Under a rail cart, a cross beam carries a bolted-on wheel fork at each end. This part gives a fork its seat on the beam.

- Datum: the wheel's centre, seen from above; x along the cart.
- The beam above is 50.8 mm wide in x, centred on the datum, and ends 34 mm outboard of it.
- The fork's top plate below is 96 mm in x by 94 mm across, with four M8 bolts at 74 x 68 mm. Bolt heads sit on top, beside the beam.
- Load: 1,370 N up, and as much sideways at the rail, 119 mm below the seat.
- Ankles and hands come near the edges.
- Wet surroundings, 600 pieces a year.

The side thrust governs. It tips the fork by 1,370 x 119 mm = 163 N m, which pulls two bolts with 163 / 0.068 / 2 = 1.2 kN each. They stand 11.6 mm outside the beam's face, so each bends the plate by 14 N m. Over a strip about 30 mm wide, 4.76 mm plate sees some 123 MPa, well inside S235's 235 MPa.

It is a flat laser-cut blank, welded to the beam and coated with it. The outline repeats the fork's plate, 96 x 94 mm, so the joint is backed over its whole face. Holes are 9 mm for M8. A bolt head's corners clear the beam by 4 mm.

Corners are rounded to 10 mm and the piece is tumbled, since it stands out where people brush past.

CAD program (OpenSCAD, mm):

```openscad
// Foot plate.

$fn = 96;

PLATE = 4.76;
CLEAR_8 = 9;  // clearance hole
FOOT_L = 96;
FOOT_W = 94;
FOOT_R = 10;
FOOT_PITCH = [74, 68];

eps = 0.01;

module rectangle(l, w, r) {
    offset(r) square([l - 2 * r, w - 2 * r], center = true);
}

// Places its children at the corners of an x by y rectangle.
module grid(x, y) {
    for (a = [-1, 1], b = [-1, 1])
        translate([a * x / 2, b * y / 2]) children();
}

difference() {
    linear_extrude(PLATE) rectangle(FOOT_L, FOOT_W, FOOT_R);

    grid(FOOT_PITCH[0], FOOT_PITCH[1])
        translate([0, 0, -eps]) cylinder(d = CLEAR_8, h = PLATE + 2 * eps);
}
```
